A robot's lift carriage has one of these at each end of its 50 x 80 mm steel cross tube, and it joins that tube to a steel guide plate and a lift belt. From the tube's centre, the guide plate stands 5 mm ahead to 7 behind, from 40 below to 325 above. A 25 mm square steel rib is welded to its front and to this part, over the same height. Belt clamps take M6 bolts 158 behind, in pairs 25 apart round heights 45 and 123, the lower pair needing 14 mm of adjustment. A cable arm takes M5 at 122 and 136 behind, 120 high, and a cable clip M4 at 69, 135 high. A proximity switch 114 to 139 behind must see metal over 156 mm of travel. The belt pulls with 1.95 kN, 39 mm outboard of the tube's end, and the load ahead adds 220 N m. 400 a year.

Everything it joins meets one upright plane, and its main neighbours are steel. So it is a laser-cut 8 mm plate of S235, welded in.

The body is 125 mm wide and 371 high, which gives the guide plate a weld over its whole height. There the 220 N m cause about 11 MPa.

A tail reaches back to the belt. The switch sets its height: it must see metal for 156 mm, so the tail is 160 high. The belt's pull bends it with only 4 MPa. But the belt runs 35 mm outboard of the plate's middle, so it also twists the tail with 68 N m, which adds about 20 MPa of shear. S235 bears both easily.

The upper clamp has round holes. The lower one has a slot 45.6 mm long, which lets it slide to tension the belt.

An 8 mm hole, 17 mm behind the tube's centre, vents the cross tube. It opens 1 mm inside the tube's 3 mm wall, and leaves 6 mm behind the guide plate for its weld. A 24 mm hole on the tube's centre would lie under the guide plate and the rib. It would break the guide plate's weld for 19 mm, and leave open only a crescent 5 mm wide, which a weld there would close. All holes are cut in every plate, so one part serves both sides.

The part in build123d (millimetres):

```python
"""Carriage side. x points backward and z up; the cross tube's centre is at YOKE_AT, and y = 0 is the middle of the plate."""

import math
from build123d import *

LEFT = (0, 1, 0)
RIGHT = (0, -1, 0)
AFT = (1, 0, 0)
SIDES = (1, -1)
CLEAR = {3: 3.4, 4: 4.5, 5: 5.5, 6: 6.6, 8: 9, 10: 11}
CHAIN_ARM_X = (226, 252)
CHAIN_ARM_Z = 745
CLIP_EAR = 15
SIDE_CLIP = (164, 760)
SHAFT_X = 238
LIFT_PULLEY_D = 80.1
CARRIAGE_X = (80, 205)
CARRIAGE_Z = (585, 950)
CARRIAGE_T = 8
YOKE_AT = (110, 625)
CLAMP_Z = (670, 748)
CLAMP = (20, 55, 64)
CLAMP_BOLTS, CLAMP_TRAVEL = 25, 14  # the lower clamp slides by a pitch of the belt and its stretch
CLAMP_X = SHAFT_X + LIFT_PULLEY_D / 2


def contour(corners, inset=0.0):
    """A face inside corners (u, v) or (u, v, radius), its outline moved inward by inset."""
    spots = [Vector(c[0], c[1]) for c in corners]
    radii = [c[2] if len(c) > 2 else 0 for c in corners]
    if sum(a.cross(b).Z for a, b in zip(spots, spots[1:] + spots[:1])) < 0:
        spots, radii = spots[::-1], radii[::-1]
    edges, ends = [], []
    for before, spot, after, radius in zip(spots[-1:] + spots, spots, spots[1:] + spots[:1], radii):
        come, go = (spot - before).normalized(), (after - spot).normalized()
        turn = math.atan2(come.cross(go).Z, come.dot(go))
        inward = Vector(-(come + go).Y, (come + go).X).normalized()
        spot += inward * inset / math.cos(turn / 2)
        radius = max(radius - math.copysign(1, turn) * inset, 0) if radius else 0
        leg = radius * math.tan(abs(turn) / 2)
        ends.append((spot - come * leg, spot + go * leg))
        if radius:
            crown = spot + inward * math.copysign(radius / math.cos(turn / 2) - radius, turn)
            edges.append(Edge.make_three_point_arc(ends[-1][0], crown, ends[-1][1]))
    edges += [Edge.make_line(a[1], b[0]) for a, b in zip(ends, ends[1:] + ends[:1]) if (a[1] - b[0]).length > 1e-6]
    face = Face(Wire(edges))
    return face if face.normal_at().Z > 0 else -face


def side(y):
    """Sketch plane with (u, v) = (x, z); it extrudes toward -y."""
    return Plane.XZ.offset(-y)


def on(plane, spots):
    return [plane.from_local_coords(tuple(spot)) for spot in spots]


def facing(point, way):
    """The place of a part whose own z points that way."""
    return Plane(point, x_dir=LEFT if abs(way[0]) > 0.9 else AFT, z_dir=way).location


def boss(diameter, length, points, way, mode=Mode.ADD):
    with Locations(*(facing(point, way) for point in points)):
        Cylinder(diameter / 2, length, align=(Align.CENTER, Align.CENTER, Align.MIN), mode=mode)


def drill(diameter, depth, points, way):
    boss(diameter, depth, points, way, Mode.SUBTRACT)


def strap(circles):
    """The face that a tight band encloses round two circles (u, v, radius)."""
    (a, ra), (b, rb) = ((Vector(u, v), r) for u, v, r in circles)
    way = (b - a).normalized()
    lean = math.degrees(math.acos((ra - rb) / (b - a).length))
    p, q = way.rotate(Axis.Z, lean), way.rotate(Axis.Z, -lean)
    return Face(Wire([Edge.make_three_point_arc(a + p * ra, a - way * ra, a + q * ra), Edge.make_line(a + q * ra, b + q * rb),
                      Edge.make_three_point_arc(b + q * rb, b + way * rb, b + p * rb), Edge.make_line(b + p * rb, a + p * ra)]))


def slots(plane, spots, length, width, depth, angle=0):
    extrude([plane * Pos(*spot) * Rot(0, 0, angle) * strap([(-length / 2, 0, width / 2), (length / 2, 0, width / 2)]) for spot in spots], depth, mode=Mode.SUBTRACT)


def clamp_bolts(z):
    return [(CLAMP_X - CLAMP[0] / 2, z + s * CLAMP_BOLTS / 2) for s in SIDES]


def chain_arm_screws():
    return [(x + s * 6, CHAIN_ARM_Z) for x, s in zip(CHAIN_ARM_X, SIDES)]


(x0, x1), (z0, z1), face = CARRIAGE_X, CARRIAGE_Z, side(CARRIAGE_T / 2)
low, high, tail = CLAMP_Z[0] - 50, CLAMP_Z[1] + 32, CLAMP_X + 4
with BuildPart() as plate:
    extrude(face * contour([(x0, z0 - 6, 3), (x1 - 10, z0 - 6, 10), (x1 + 20, low, 15), (tail, low, 6), (tail, high, 6), (x1 + 25, high, 15), (x1, high + 35, 15), (x1, z1, 3), (x0, z1, 3)]), CARRIAGE_T)
    drill(CLEAR[6], CARRIAGE_T, on(face, clamp_bolts(CLAMP_Z[1])), RIGHT)
    slots(face, [(CLAMP_X - CLAMP[0] / 2, CLAMP_Z[0])], CLAMP_BOLTS + CLAMP_TRAVEL, CLEAR[6], CARRIAGE_T, 90)
    drill(4, CARRIAGE_T, on(face, [(SIDE_CLIP[0] + CLIP_EAR, SIDE_CLIP[1])]), RIGHT)
    drill(CLEAR[5], CARRIAGE_T, on(face, chain_arm_screws()), RIGHT)
    drill(8, CARRIAGE_T, on(face, [(YOKE_AT[0] + 17, YOKE_AT[1])]), RIGHT)  # vents the cross tube, behind the guide plate's weld

result = plate.part
```
